Two capped round sockets on top of a mobile robot must sit below its deck, so that equipment can lie flat over them, and this part carries them. The deck is 4 mm thick with an opening of 40 x 102 mm; each socket needs a 22.2 mm hole, has a 30 mm collar, and stands up to 24.5 mm above its mounting face with its cap on, and their centres lie 26 mm either side of the opening's middle, along its long side. Support comes from two steel frame channels whose top flanges have their undersides 3 mm below the deck's underside and run from 80 to 104 mm out on each side, with a 3 mm radius inside the bend at the web; plugs are pushed and pulled by hand, and 300 are needed a year.

The part is a folded tray of 2 mm S235, laser cut, bent, and welded to the channels.

Its floor's upper face lies 30 mm below the deck's top, so the taller capped socket ends 5.5 mm under the surface. Outside it measures 48 x 110 mm. The inside, 44 x 106 mm, is thus 2 mm larger than the deck's opening on every side, and no wall shows in it.

The two long walls are 28 mm high and reach the deck's underside. The short ends rise and turn outward into tabs 40 mm wide, which lie flat under the channels' flanges. Each tab ends 98 mm from the middle: 18 mm of overlap for the weld, and 3 mm short of the bend's radius.

The corners stay open, so all folds come from one flat blank. Two 22.2 mm holes take the sockets.

The part in build123d (millimetres):

```python
"""Socket well. Z = 0 is its floor's underside, 32 mm below the deck's top; X and Y start at the middle of the deck's opening, whose long side runs along Y. HEIGHT, DECK_Z and WELL_Z are heights above the ground."""

from math import acos, sin, tan
from build123d import *

HEIGHT = 250
DECK_T = 4
DECK_Z = HEIGHT - DECK_T
SHEET_T = 3
WELL_Z, WELL_T, WELL_L, WELL_W, WELL_TAB_Y, SOCKET_Y = 218, 2, 48, 110, 98, 26
SOCKET_HOLE = 22.2


def corners(outline):
    """For each corner (x, y) or (x, y, radius) of a closed outline: where its arc starts, its middle, its end, and its radius, negative if it turns right."""
    out = []
    for before, point, after in zip([outline[-1], *outline], outline, [*outline[1:], outline[0]]):
        radius, here = point[2] if len(point) > 2 else 0, Vector(*point[:2])
        back, on = (Vector(*before[:2]) - here).normalized(), (Vector(*after[:2]) - here).normalized()
        half = acos(max(-1, min(1, back.dot(on)))) / 2
        run = radius / tan(half)
        middle = here + (back + on).normalized() * (radius / sin(half) - radius) if radius else here
        out.append((here + back * run, middle, here + on * run, radius if on.cross(back).Z > 0 else -radius))
    return out


def sketch(outline, plane=Plane.XY):
    ends, edges = corners(outline), []
    for (start, middle, end, radius), following in zip(ends, [*ends[1:], ends[0]]):
        if radius:
            edges.append(Edge.make_three_point_arc(start, middle, end))
        if (following[0] - end).length > 1e-6:
            edges.append(Edge.make_line(end, following[0]))
    face = Face(Wire(edges))
    return plane * (face if face.normal_at().Z > 0 else -face)


def strip(line, thickness, radius):
    """The section of bent sheet: its left face follows the open line, and each bend has that inner radius."""
    ways = [(Vector(*b) - Vector(*a)).normalized() for a, b in zip(line, line[1:])]
    near, far = [], []
    for point, into, out in zip(line, [ways[0], *ways], [*ways, ways[-1]]):
        turn, across = into.cross(out).Z, (into + out) * (thickness / (1 + into.dot(out)))
        radii = (0, 0) if abs(turn) < 1e-9 else (radius, radius + thickness) if turn > 0 else (radius + thickness, radius)
        near.append((*point, radii[0]))
        far.append((point[0] + across.Y, point[1] - across.X, radii[1]))
    return near + far[::-1]


def tray(length, width, depth, thickness, end_depth):
    """A four-sided tray on z = 0 with open corners; the walls across Y are end_depth high."""
    flat = 2 * thickness
    with BuildPart() as piece:
        extrude(sketch(strip([(length / 2, depth), (length / 2, 0), (-length / 2, 0), (-length / 2, depth)], thickness, thickness), Plane.XZ), width / 2 - flat, both=True)
        extrude(sketch(strip([(width / 2, end_depth), (width / 2, 0), (-width / 2, 0), (-width / 2, end_depth)], thickness, thickness), Plane.YZ), length / 2 - flat, both=True)
    return piece.part


WELL_DEPTH, WELL_TAB_Z = DECK_Z - WELL_Z, DECK_Z - SHEET_T - WELL_Z
WELL_LINE = [(WELL_TAB_Y, WELL_TAB_Z - WELL_T), (WELL_W / 2, WELL_TAB_Z - WELL_T), (WELL_W / 2, 0), (-WELL_W / 2, 0), (-WELL_W / 2, WELL_TAB_Z - WELL_T), (-WELL_TAB_Y, WELL_TAB_Z - WELL_T)]

with BuildPart() as well:
    add(tray(WELL_L, WELL_W, WELL_DEPTH, WELL_T, WELL_DEPTH / 2))
    extrude(sketch(strip(WELL_LINE, WELL_T, WELL_T), Plane.YZ), WELL_L / 2 - 2 * WELL_T, both=True)
    with Locations(*[(0, side * SOCKET_Y, WELL_T) for side in (-1, 1)]):
        Hole(SOCKET_HOLE / 2, WELL_T)

result = well.part
```
